Please design the spacer that holds two steel plates of a small robot 50 mm apart. Three are used in each robot, so 9,000 a year.

Each plate is 2 mm thick and has a 3.4 mm hole on the spacer's axis. An M3 × 6 screw comes through from outside at both ends. The hole's centre is 3.5 mm from the plate's edge, and nothing may stick out past that edge, however the spacer is turned. Students fit it with hand tools and must be able to hold it while they tighten the screws.

It carries 27 N in compression when someone presses on the top plate, and about 10 N sideways at its end in a hard stop. The air is dry.

Hexagon bar gives pliers a grip without any milling. At 4.7 mm across flats its corners reach 2.7 mm from the axis, so they stay inside the 3.5 mm to the plate's edge in any position. Beside the M3 thread 0.85 mm of wall is left at the flats.

I take free-cutting brass C360: it turns and taps cleanly and needs no coating indoors. Bar is sawn, faced to 50 mm, chamfered at 45° over the corners and tapped at both ends.

A screw reaches 4 mm in past the plate, so 7 mm of thread in a 9 mm drilled hole never lets it bottom. Strength isn't critical. With both ends clamped, 10 N sideways bends the chamfered end, 4.6 mm across, by 250 N mm, or about 32 MPa.

The model, in CadQuery:

```python
"""Post."""

import math

import cadquery as cq

post_l = 50
post_af = 4.7
post_thread_l, post_drill_l = 7, 9

# 45 degree chamfers over the corners
land, rise = post_af / 2 - 0.05, post_af / 2
envelope = (
    cq.Workplane("XZ")
    .polyline([(0, 0), (land, 0), (land + rise, rise), (land + rise, post_l - rise), (land, post_l), (0, post_l)])
    .close()
    .revolve(360, (0, 0, 0), (0, 1, 0))
)

post = (
    cq.Workplane("XY")
    .polygon(6, post_af / math.cos(math.pi / 6))
    .extrude(post_l)
    .intersect(envelope)
    .faces(">Z")
    .workplane(origin=(0, 0, 0))
    .cboreHole(2.5, 3, post_thread_l, post_drill_l)
    .faces("<Z")
    .workplane(origin=(0, 0, 0))
    .cboreHole(2.5, 3, post_thread_l, post_drill_l)
)

result = post
```
